- Keeps a motor coil off the steel flank of its tooth. One on each side of twelve teeth, so 240,000 a year.
- Datum: the tooth's middle plane and the motor axis.
- Steel: flank 2.8 from the middle plane, between the tip at radius 22.6 and the yoke at radius 34.8; stack 25.4 long.
- Coil: wound over the liner under tension. It lies 2.8 thick at the tip and 5.6 near the yoke.
- An insulating film, 0.25 thick, is later pushed in between liner and yoke.
- Caps on the stack's ends carry the end turns.
- Test voltage 1920 V; hot spot 155 °C; cast in resin afterwards.
- Every tenth of thickness costs copper.

Film suits this better than a moulded wall, which would be thicker and take room from the copper. I use 0.25 mm polyphenylsulfone, which stays solid well above 155 °C. It is formed hot in a hollow tool and trimmed, so it keeps its channel shape on the tooth until the wire holds it.

The back lies on the flank. One lip stands 2.9 high at the tip, the other 5.7 at the yoke, about as high as the coil beside them. Both lean outward by 1.5°, to release from the tool, and the inside corners have a 0.25 radius.

The liner starts 0.1 from the tip and ends 0.35 from the yoke: 0.25 for the second film and 0.1 of play. At 29.4 long, it runs 2 past the stack at each end, so the coil meets no bare steel edge there.

The model, in FreeCAD:

```python
"""Slot liner. z = 0 is the middle of the stack."""

import math
import FreeCAD as App
import Part
from FreeCAD import Vector

STACK = 25.4
TOOTH_W = 5.6
TOOTH_ROOT = 22.6
YOKE_AT = 34.8
LINER_T, LINER_R, LINER_PLAY, LINER_OVER, LINER_LIPS, LINER_DRAFT = 0.25, 0.25, 0.1, 2, (2.9, 5.7), 1.5


def lean(length, angle):
    return length * math.tan(math.radians(angle))


def outline(points, z=0):
    """A closed outline through (x, y) or (x, y, corner radius)."""
    corners = [Vector(p[0], p[1], z) for p in points]
    ends, arcs = [], []
    for i, corner in enumerate(corners):
        radius = points[i][2] if len(points[i]) == 3 else 0
        if not radius:
            ends.append((corner, corner))
            arcs.append(None)
            continue
        back = (corners[i - 1] - corner).normalize()
        ahead = (corners[(i + 1) % len(corners)] - corner).normalize()
        half = back.getAngle(ahead) / 2
        reach = radius / math.tan(half)
        first, last = corner + back * reach, corner + ahead * reach
        middle = corner + (back + ahead).normalize() * (radius / math.sin(half) - radius)
        ends.append((first, last))
        arcs.append(Part.Arc(first, middle, last).toShape())
    edges = []
    for i, arc in enumerate(arcs):
        edges.append(Part.LineSegment(ends[i - 1][1], ends[i][0]).toShape())
        if arc:
            edges.append(arc)
    return Part.Face(Part.Wire(edges))


LINER_SPAN = (TOOTH_ROOT + LINER_PLAY, YOKE_AT - LINER_PLAY - LINER_T)  # the second film, as thick as the liner, lies between the outer lip and the yoke


def liner_face(inset=0):
    """The liner's outside, or a face so far inside it: its back lies on the tooth's flank, its lips lean toward tip and yoke."""
    (inner, outer), (start, end), flank, radius = LINER_LIPS, LINER_SPAN, TOOTH_W / 2, LINER_R + LINER_T - inset
    return [(start + inset, flank + inner), (start + inset + lean(inner - inset, LINER_DRAFT), flank + inset, radius),
            (end - inset - lean(outer - inset, LINER_DRAFT), flank + inset, radius), (end - inset, flank + outer)]


half_length = STACK / 2 + LINER_OVER
liner = outline(liner_face() + liner_face(LINER_T)[::-1], -half_length).extrude(Vector(0, 0, 2 * half_length))

result = liner
Part.show(result)
```
